A 36 mm square circuit board has to lie 2.5 mm above the metal floor of its housing without touching it. Design the support between them; 300 a year, with little money for tooling.

The origin is the middle of the floor.
- **Housing:** 37.3 mm square inside, corners R5.5.
- **Screws:** two M2.5 go through the board into the floor at x = ±14.5, y = 0.
- **Magnet:** an 8 mm holder turns in the middle, and its magnet rises 0.3 mm above the floor. A chip under the board reads it.
- **Thermal pad:** soft silicone, 8 x 8 x 3, under the motor driver at x = 4, y = 11.5. The board squeezes it to 2.5 mm, and it must not wander.
- **Wires:** four, each 1.1 mm thick, rise through the floor at y = -14.5, within 3 mm of the middle.

An open frame does the job: it holds the board at its edge and screws, and leaves the middle free for magnet and chip. PA12 insulates the board from the floor, and printing from nylon powder needs no tool.

The frame is 36.7 mm square and 2.5 mm thick, with 0.3 mm of play a side in the housing. Its rim is 1.6 mm wide, so its inner edge at y = -16.75 clears the wires.

Two bosses, 7 x 6 mm with 3 mm holes, grow from the rim under the screws, so that tightening does not bend the board.

A window of 8.8 mm square keeps the thermal pad in place. Squeezed from 3 to 2.5 mm, the pad spreads to about 8.8 mm and just fills it.

The model, in FreeCAD:

```python
"""Board carrier."""

import FreeCAD as App
import Part
from FreeCAD import Vector

CAP_ROOM_R = 5.5
BOARD_SCREWS = [(-14.5, 0), (14.5, 0)]
CARRIER, CARRIER_T, CARRIER_RIM, CARRIER_BOSS_D = 36.7, 2.5, 1.6, 6
PAD_AT = (4, 11.5)
PAD_R = 1
PAD_WINDOW = 8.8


def rounded_plate(length, width, radius, at=(0, 0)):
    """Plate of the carrier's thickness with rounded corners, centred on at."""
    corner = Vector(at[0] - length / 2, at[1] - width / 2, 0)
    plate = Part.makeBox(length, width, CARRIER_T, corner)
    upright = [e for e in plate.Edges if e.BoundBox.ZLength > CARRIER_T / 2]
    return plate.makeFillet(radius, upright)


carrier = rounded_plate(CARRIER, CARRIER, CAP_ROOM_R)
carrier = carrier.cut(rounded_plate(CARRIER - 2 * CARRIER_RIM, CARRIER - 2 * CARRIER_RIM, CAP_ROOM_R - CARRIER_RIM))

for x, y in BOARD_SCREWS:
    carrier = carrier.fuse(rounded_plate(CARRIER_BOSS_D + 1, CARRIER_BOSS_D, 1, (x, y)))
    carrier = carrier.cut(Part.makeCylinder(3 / 2, CARRIER_T, Vector(x, y, 0)))

# window that keeps the thermal pad under the driver
carrier = carrier.fuse(rounded_plate(PAD_WINDOW + 2 * CARRIER_RIM, PAD_WINDOW + 2 * CARRIER_RIM, PAD_R, PAD_AT))
carrier = carrier.cut(rounded_plate(PAD_WINDOW, PAD_WINDOW, PAD_R, PAD_AT))

result = carrier.removeSplitter()
Part.show(result)
```
